Owners of a cleaning robot change its battery themselves, with the robot on its back, and this tab is what they pull. The pack weighs 740 g and sits in a close well with only its flat plastic face, 91 x 68 mm, in reach; with the friction of its contacts it takes about 10 N to lift out. The battery door closes right against that face. Only a shallow recess in the door, 63 x 21 mm with round ends and 0.6 mm deep, leaves room; its centre is 19 mm from the pack's centre, toward one long edge. The tab must lie flat there for years and still lift easily. 60,000 a year are needed.

With 0.6 mm of room, a moulded grip is out. A woven ribbon 0.5 mm thick lies flat and folds up when a finger gets under it. That leaves 0.1 mm for its adhesive, which must be no thicker.

It is 60 mm long and 18 wide. Half of it is bonded to the pack, and the other 30 mm is left free, enough for finger and thumb. The bonded half covers 21 × 18 plus a half circle, about 505 mm². What counts, though, is peeling: 10 N across 18 mm is 0.56 N per mm of width. The adhesive must be tested for that on the pack's plastic, also when warm.

The ends are full half circles, so there is no corner to start lifting. That outline leaves 1.5 mm all round in the recess, enough for a tab stuck on by hand. A steel-rule die cuts it from the roll in one stroke. It cuts through the yarns, and bare ribbon would fray there. So the ribbon must be coated with polyurethane, which binds them, and measure 0.5 mm with its coating.

CAD program (CadQuery, mm):

```python
"""Battery tab, a ribbon. Drawn with the robot on its wheels, so the pack lies above it and the door below; the origin is the centre of the face toward the door.
The left half (x < 0) is bonded to the pack; fingers lift the pack out by the right half."""

import cadquery as cq

PULL_TAB = (60, 18, 0.5)

result = cq.Workplane("XY").slot2D(PULL_TAB[0], PULL_TAB[1]).extrude(PULL_TAB[2])
```
